Each of a pool skimmer's two thrusters needs a housing that carries its motor, guides water through its propeller and hangs it in the hull. Datum is the motor's aft face on the shaft axis, z aft, y up, in mm. The motor is 30 in diameter with a 15.4 wet bore and three M3 threads on an 11.5 radius; its 4 mm shaft needs a 5.5 x 4 flanged bush here. The propeller is 54 across, from z 8 to 21. Hull posts 1.3 inboard of the axis take fixings at y 40, z 10 and 26. An outlet grille closes the aft end at z 44, held at y 35, and the hull's stern opening has a 32.1 radius and runs up to a point at y 40, round the grille's screw. The inlet lies only 18 under the surface and must stop a 12 mm test finger. Thrust is about 2 N, peak torque 0.035 N m. Chlorinated water; 40,000 a year.

Always wet and carrying a shaft bearing, the housing needs a stiff plastic that takes up little water: polypropylene with 30 % glass, injection moulded.

The duct's bore is 57 mm at the inlet and widens aft by its draft, which leaves 1.6 to 1.7 mm round the propeller. A 3 mm spider at the inlet carries the motor on three screws. Its collar enters the motor's bore by 3 mm and holds the pressed-in bush, so shaft and motor are centred by one piece.

Twelve vanes of 1.6 mm cross the inlet. The largest circle between them is 10.4 mm, so the test finger stays out. With so little water above, the propeller could draw air. A hood over the upper 127° runs 20 mm forward against that.

A 2.9 mm tab with two holes hangs the duct from the hull posts. A rib runs aft from it to the boss for the grille's screw. The wall thins from 2.8 to 1.9 mm aft, which is its draft.

CAD program (FreeCAD, mm):

```python
"""Thruster duct. z points aft and y up, so the vector named UP points aft here, and PORT to starboard."""

import math
import FreeCAD as App
import Part
from FreeCAD import Vector

PORT = Vector(1, 0, 0)
UP = Vector(0, 0, 1)
WALL = 2.5
FINE_DRAFT = 0.6
PILOT = 2.3
CLEAR = 3.4
BOSS = 6.5
STATOR_D = 30
STATOR_HOLES = 11.5
MAGNET_D = 14
DUCT_D, DUCT_L, HOOD_L, SPIDER_T, DUCT_TAB, DUCT_SCREWS, GUARD_SCREW = 57, 44, 20, 3, 40, (10, 26), 35
VANES, VANE_T = 12, 1.6
BUSH_OD = 5.5


def slope(degrees):
    return math.tan(math.radians(degrees))


def spun(profile, at=(0, 0, 0), way=UP):
    """A profile of (radius, length) turned about the line from at along way."""
    points = [Vector(x, 0, z) for x, z in profile]
    face = Part.Face(Part.makePolygon(points + points[:1]))
    solid = face.revolve(Vector(0, 0, 0), UP, 360)
    solid.Placement = App.Placement(Vector(*at), App.Rotation(UP, way))
    return solid


def rod(at, way, length, d, draft=0):
    """A round of diameter d at its start, which grows along way by the draft."""
    return spun([(0, 0), (d / 2, 0), (d / 2 + length * slope(draft), length), (0, length)], at, way)


def boss(at, way, length, d=BOSS):
    """A screw boss from its tip toward its root, with lead-ins on pilot and rim."""
    lean = length * slope(FINE_DRAFT)
    return spun([(PILOT / 2 + 0.35, 0), (d / 2 - 0.3, 0), (d / 2, 0.3), (d / 2 + lean, length), (PILOT / 2 - lean, length), (PILOT / 2, 0.6)], at, way)


def drafted_block(width, y0, y1, height):
    """A block from y0 to y1, centred on x = 0, whose four sides lean in as it rises from z = 0."""
    lean = height * slope(FINE_DRAFT)
    wedge = Part.makeWedge(-width / 2, 0, -y1, -y1 + lean, -width / 2 + lean,
                           width / 2, height, -y0, -y0 - lean, width / 2 - lean)
    return wedge.rotated(Vector(0, 0, 0), Vector(1, 0, 0), 90)


STATOR_BORE = MAGNET_D + 1.4


def stator_holes():
    return [(STATOR_HOLES * math.cos(math.radians(a)), STATOR_HOLES * math.sin(math.radians(a))) for a in (90, 210, 330)]


r, lean = DUCT_D / 2, DUCT_L * slope(FINE_DRAFT)


def hood_outline(inset, z):
    """The hood's section at height z, with all its sides moved in by inset."""
    def arc(radius):
        a = math.atan2(r, DUCT_D) + math.asin(inset / radius)
        x, y = radius * math.cos(a), radius * math.sin(a)
        return Vector(x, y, z), Vector(0, radius, z), Vector(-x, y, z)

    outer, inner = arc(r + 2.6 - inset), arc(r + 0.2 + inset)
    return Part.Wire([
        Part.Arc(*outer).toShape(),
        Part.LineSegment(outer[2], inner[2]).toShape(),
        Part.Arc(inner[2], inner[1], inner[0]).toShape(),
        Part.LineSegment(inner[0], outer[0]).toShape(),
    ])


# the spider that carries the stator
spider = Part.makeCylinder(STATOR_D / 2 + 0.5, SPIDER_T)
spoke = Part.makeBox(r - 10, 4, SPIDER_T, Vector(11, -2, 0))
spokes = [spoke.rotated(Vector(0, 0, 0), UP, a) for a in (30, 150, 270)]
# vanes keep leaves and fingers from the propeller
vane = Part.makeBox(r - STATOR_D / 2 + 2, VANE_T, SPIDER_T, Vector(STATOR_D / 2 - 1, -VANE_T / 2, 0))
vanes = [vane.rotated(Vector(0, 0, 0), UP, i * 360 / VANES) for i in range(VANES)]
spider = spider.multiFuse(spokes + vanes).removeSplitter()

hub = spun([(0, 0), (0, -3), (STATOR_BORE / 2 - 0.5, -3), (STATOR_BORE / 2 - 0.08, -2.5), (STATOR_BORE / 2 - 0.05, 0)])
ring = spun([(r, 0), (r + 2.8, 0), (r + 2.8 - lean, DUCT_L), (r + lean, DUCT_L)])

# a hood over the inlet, against vortices from the surface
hood = Part.makeLoft([hood_outline(0, 0), hood_outline(HOOD_L * slope(FINE_DRAFT), -HOOD_L)], True, True)

# the tab that it hangs by
tab = drafted_block(WALL + 0.4, r + 1.5, DUCT_TAB + 5, DUCT_SCREWS[-1] + 5)

# a rib runs on to the boss for the guard's screw
rib = drafted_block(WALL + 0.2, r + 1.5, GUARD_SCREW - 1.5, DUCT_L - 1)
guard_boss = boss((0, GUARD_SCREW, DUCT_L), -UP, 10)

duct = spider.multiFuse([hub, ring, hood, tab, rib, guard_boss]).removeSplitter()

holes = [rod((0, 0, -4), UP, 5, BUSH_OD - 0.04), rod((0, 0, 0.5), UP, 4, STATOR_BORE - 4, 3)]
holes += [rod((*at, -1), UP, 5, CLEAR) for at in stator_holes()]
holes += [rod((-3, DUCT_TAB, z), PORT, 6, CLEAR) for z in DUCT_SCREWS]
for hole in holes:
    duct = duct.cut(hole)

result = duct.removeSplitter()
Part.show(result)
```
